- Takes the torque from a small servo's splined shaft to a bracket.
- Datum: the servo's face, z = 0, on the shaft's axis.
- Shaft: 20 teeth, 6 mm over tips and 5.4 mm at roots, top at z = 3.2, M3 thread and an index dot in its end. A bearing collar 10.4 mm across stands 0.5 mm high.
- Bracket: 1.2 mm sheet, or at the elbows a 2 mm moulded wall, lying at z = 6, with a 6.4 mm centre hole and four 2.4 mm holes on a 13 mm circle. A slot 2.1 mm wide reaches 7 mm from the axis to one side and more than 8 mm to the other.
- The servo's holder, 1.2 mm sheet on the servo's face, comes as near as 7.5 mm to the axis; its top is at z = 1.35 at most.
- Torque: 0.5 N m held, 1.37 N m blocked, both ways.
- The fitter must see which way the horn points.
- 13,000 a year; dry rooms.

At 13,000 a year a mould can form spline, key and screw bosses in one shot. PA6-GF30 has the stiffness that fine teeth need. Blocked, the spline carries 1370 / 2.85 = 480 N on 20 flanks of about 0.3 x 2.2 mm, or 36 MPa.

The disc is 18 mm across, so its rim can lie over the holder's edge; its underside at z = 2 clears the holder by 0.65 mm. A 10 mm hub reaches down to 0.2 mm above the collar. Between hub, rim and bosses the disc is cored out, leaving 1.8 mm under the face, so that it shrinks evenly.

Four small screws alone would let the bracket slip in their clearance. A key 2 mm wide and 1.1 mm high fills the slot with 0.05 mm a side; its shorter flank bears about 45 MPa. It reaches 8.2 mm one way and 7 mm the other, so a closed slot fits only one way round.

The M3 screw's head sits in a recess just below the bracket, whose centre hole leaves it in reach. A dot near the rim shows the direction.

The part in FreeCAD (millimetres):

```python
"""Horn. Origin in the servo's middle, 15 mm below its face; the yoke is the bracket."""

import math
import FreeCAD as App
import Part
from FreeCAD import Vector

DRAFT = 1
PILOT_FILLED = 1.7  # in glass-filled resin
BOSS = 4.4
FACE = 15
COLLAR_H = 0.5
SPLINE_D, SPLINE_ROOT, SPLINE_TEETH, SPLINE_TOP = 6, 5.4, 20, 18.2
YOKE = 21  # servo's middle to the yoke's inside
HORN_D, HORN_LOW, HORN_WALL, HUB_D = 18, 17, 1.8, 10
HORN_PCD = 13
HORN_HOLES = [(HORN_PCD / 2 * math.cos(math.radians(a)), HORN_PCD / 2 * math.sin(math.radians(a))) for a in (45, 135, 225, 315)]
HORN_SEAT = 19.3
KEY = (-8.2, 7)  # ends of the key that centres, clocks and drives a yoke
KEY_W = 2
KEY_H = 1.1


def slope(angle):
    return math.tan(math.radians(angle))


def polar(r, angle):
    return Vector(r * math.cos(angle), r * math.sin(angle), 0)


def arc(centre, start, end):
    """The shorter arc from start to end."""
    middle = (start + end) * 0.5 - centre
    middle.normalize()
    return Part.Arc(start, centre + middle * (start - centre).Length, end).toShape()


def key_outline(ends):
    r = KEY_W / 2
    left, right = ends[0] + r, ends[1] - r
    return Part.Face(Part.Wire([
        Part.LineSegment(Vector(left, -r, 0), Vector(right, -r, 0)).toShape(),
        Part.Arc(Vector(right, -r, 0), Vector(ends[1], 0, 0), Vector(right, r, 0)).toShape(),
        Part.LineSegment(Vector(right, r, 0), Vector(left, r, 0)).toShape(),
        Part.Arc(Vector(left, r, 0), Vector(ends[0], 0, 0), Vector(left, -r, 0)).toShape(),
    ]))


def spline(play=0):
    radii = [(SPLINE_ROOT if k % 2 else SPLINE_D) / 2 + play for k in range(2 * SPLINE_TEETH)]
    points = [polar(r, k * math.pi / SPLINE_TEETH) for k, r in enumerate(radii)]
    return Part.Face(Part.makePolygon(points + points[:1]))


def post(d, height, draft):
    """A drafted round: d across at z = 0, wider above, or narrower where the draft is negative."""
    return Part.makeCone(d / 2, d / 2 + height * slope(draft), height)


def pocket_outline(corner=0.6):
    """The pocket on +x, between hub, rim and two bosses, with its corners rounded."""
    hub_r, rim_r, boss_r = HUB_D / 2 + 0.2, (HORN_D - 2.8) / 2, BOSS / 2
    origin = Vector(0, 0, 0)
    boss = Vector(HORN_HOLES[0][0], HORN_HOLES[0][1], 0)

    def corner_angle(r):
        """Where a corner's centre lies, r from the middle and tangent to the boss."""
        c = (r**2 + boss.Length**2 - (boss_r + corner)**2) / (2 * r * boss.Length)
        return math.radians(45) - math.acos(c)

    def flipped(v):
        return Vector(v.x, -v.y, 0)

    inner_angle, outer_angle = corner_angle(hub_r + corner), corner_angle(rim_r - corner)
    inner = polar(hub_r + corner, inner_angle)
    outer = polar(rim_r - corner, outer_angle)
    share = boss_r / (boss_r + corner)
    upper = [
        polar(hub_r, inner_angle),
        boss + (inner - boss) * share,
        boss + (outer - boss) * share,
        polar(rim_r, outer_angle),
    ]
    points = upper + [flipped(p) for p in reversed(upper)]
    centres = [inner, boss, outer, origin, flipped(outer), flipped(boss), flipped(inner), origin]
    return Part.Face(Part.Wire([arc(c, points[i], points[(i + 1) % 8]) for i, c in enumerate(centres)]))


def wheel(hub_low, pilot, face=YOKE):
    """The horn's body: a hub, a rim and four screw bosses, cored between, and a key on the face."""
    disc = post(HORN_D, face - HORN_LOW, -DRAFT)
    disc.translate(Vector(0, 0, HORN_LOW))
    top = [e for e in disc.Edges if e.CenterOfMass.z > face - 0.01]
    disc = disc.makeChamfer(0.4, top)  # leads the yoke on

    pocket = pocket_outline().extrude(Vector(0, 0, min(face - HORN_LOW - HORN_WALL, 2.8)))
    pocket.translate(Vector(0, 0, HORN_LOW))
    disc = disc.cut([pocket.rotated(Vector(0, 0, 0), Vector(0, 0, 1), a) for a in (0, 90, 180, 270)])

    hub = Part.makeCylinder(HUB_D / 2, HORN_LOW - hub_low, Vector(0, 0, hub_low))
    disc = disc.fuse(hub).removeSplitter()
    disc = disc.cut([Part.makeCylinder(pilot / 2, face - hub_low + 1, Vector(x, y, hub_low)) for x, y in HORN_HOLES])

    key = key_outline(KEY).extrude(Vector(0, 0, KEY_H))
    key.translate(Vector(0, 0, face))
    return disc.fuse(key).removeSplitter()


face = YOKE
seat = HORN_SEAT

low = FACE + COLLAR_H + 0.2
horn = wheel(low, PILOT_FILLED, face)
horn = horn.cut(spline(0.02).extrude(Vector(0, 0, SPLINE_TOP)))
# lead-in
horn = horn.cut(Part.makeCone(SPLINE_D / 2 + 0.3, SPLINE_D / 2 + 0.05, 0.3, Vector(0, 0, low)))
horn = horn.cut(Part.makeCylinder(1.6, face + KEY_H - low, Vector(0, 0, low)))
horn = horn.cut(Part.makeCylinder(3.1, face + KEY_H - seat, Vector(0, 0, seat)))
# index dot, set in line with the spline's
horn = horn.cut(Part.makeCylinder(0.5, 0.4, Vector(HORN_D / 2 - 1.2, 0, face - 0.4)))

result = horn.removeSplitter()
Part.show(result)
```
